On a costume gauntlet a small laser swings up from beside the wrist, its beam always parallel to the arm. This piece carries it from the servo.

Datum: the hinge axis, which runs along the arm, at the servo horn's top face; that face looks to the elbow.
- Horn: hub 7 mm, arm 4 mm wide reaching 10 mm. The servo's case begins 4.2 mm ahead.
- Second bearing: a 4 mm steel sleeve from 0 to 8 mm behind, running in a fixed cheek whose face is 5 mm behind.
- Laser: parallel axis, 44.3 mm from the hinge. Barrel 10 mm, from 14 ahead to 7 behind; a 15 mm nose lies ahead of it.
- Swing 170°. Fixed stops, 3° past each end, meet the holder's edges about 6 mm off the hinge-to-laser line: 17 to 29 mm from the hinge when raised, 5 to 13 mm when stowed.
- Servo: 0.07 N m stalled, 0.025 N m lasting. Head about 15 g.
- Yearly need: 150.

Two parallel bores 44 mm apart decide how this is made. I print it in ABS on its back, so both bores and the horn's pocket stand upright and stay true to each other, in 0.1 mm layers.

The arm is 6.5 mm thick and leaves 0.5 mm to the cheek. It widens from 11.2 mm at the hinge to 14 mm at the head, and its straight edges are the faces that meet the stops. At stall the nearer stop sees about 0.07 N m / 9 mm = 8 N, which is little for a solid arm.

A 2 mm pocket takes the horn, its arm pointing to the laser, and a 4.2 mm hole takes the sleeve. Weight asks only 0.015 kg x 9.81 x 0.044 m = 0.0065 N m of the servo.

The laser's barrel sits in a 10.2 mm bore, 18.5 mm long, so its aim is set by length and not by glue. Round it the wall is 2.4 mm at the back; the front is an eight-sided head, 18 mm across, that backs the nose.

The model, in CadQuery:

```python
"""Laser holder."""

import math

import cadquery as cq

LEAD_IN = 0.5
HORN_HUB_D = 7
HORN_TIP_D = 4
HORN_ARM = 8
HORN_POCKET = 2
SLEEVE_D = 4
LASER_AT = (19, 40)
LASER_D = 10
LASER_HOLDER = -14
HOLDER_W, HOLDER_STEP, BARREL_D, HOLDER_BACK, POST_R = 18, -5, 15, 4.5, 5.6
PLAY = 0.15

LASER_REACH = math.hypot(*LASER_AT)
x, z = LASER_AT


def along_arm(y):
    """A workplane across the pivot at y, facing +y, with its x along the laser's arm."""
    return cq.Workplane(cq.Plane(origin=(0, y, 0), xDir=(x, 0, z), normal=(0, 1, 0)))


def at_laser(y):
    """A workplane across the laser's axis at y, facing -y."""
    return cq.Workplane("XZ", origin=(x, y, z))


def arm_edge(along):
    """Half the width of the laser's arm, so far from its pivot."""
    return POST_R + (BARREL_D / 2 - 0.5 - POST_R) * along / LASER_REACH


arm = [(along, side * arm_edge(along)) for along, side in ((0, -1), (LASER_REACH, -1), (LASER_REACH, 1), (0, 1))]
thickness = HOLDER_BACK + HORN_POCKET
holder = along_arm(-HORN_POCKET).circle(POST_R).extrude(thickness)
holder = holder.union(along_arm(-HORN_POCKET).polyline(arm).close().extrude(thickness))

# An eight-sided head with a round barrel behind it
barrel = at_laser(HOLDER_BACK).circle(BARREL_D / 2).extrude(HOLDER_BACK - HOLDER_STEP + 2)
head = (
    at_laser(HOLDER_STEP)
    .transformed(rotate=(0, 0, 22.5))
    .polygon(8, HOLDER_W / math.cos(math.pi / 8))
    .extrude(HOLDER_STEP - LASER_HOLDER)
)
shoulder = cq.Workplane(
    obj=cq.Solid.makeCone(
        HOLDER_W / 2 - 0.1,
        BARREL_D / 2 - 0.1,
        1.5,
        pnt=cq.Vector(x, HOLDER_STEP, z),
        dir=cq.Vector(0, 1, 0),
    )
)
holder = holder.union(barrel).union(head).union(shoulder)

# The laser's bore, with a lead-in at its mouth
holder = holder.cut(at_laser(HOLDER_BACK).circle((LASER_D + 0.2) / 2).extrude(HOLDER_BACK - LASER_HOLDER))
holder = holder.faces("<Y").edges("%CIRCLE").chamfer(LEAD_IN)

horn = (
    along_arm(-HORN_POCKET)
    .circle(HORN_HUB_D / 2 + PLAY)
    .extrude(HORN_POCKET)
    .union(
        along_arm(-HORN_POCKET)
        .center(HORN_ARM / 2, 0)
        .slot2D(HORN_ARM + HORN_TIP_D + 2 * PLAY, HORN_TIP_D + 2 * PLAY)
        .extrude(HORN_POCKET)
    )
)
sleeve = along_arm(0).circle((SLEEVE_D + 0.2) / 2).extrude(HOLDER_BACK)
holder = holder.cut(horn).cut(sleeve)

result = holder
```
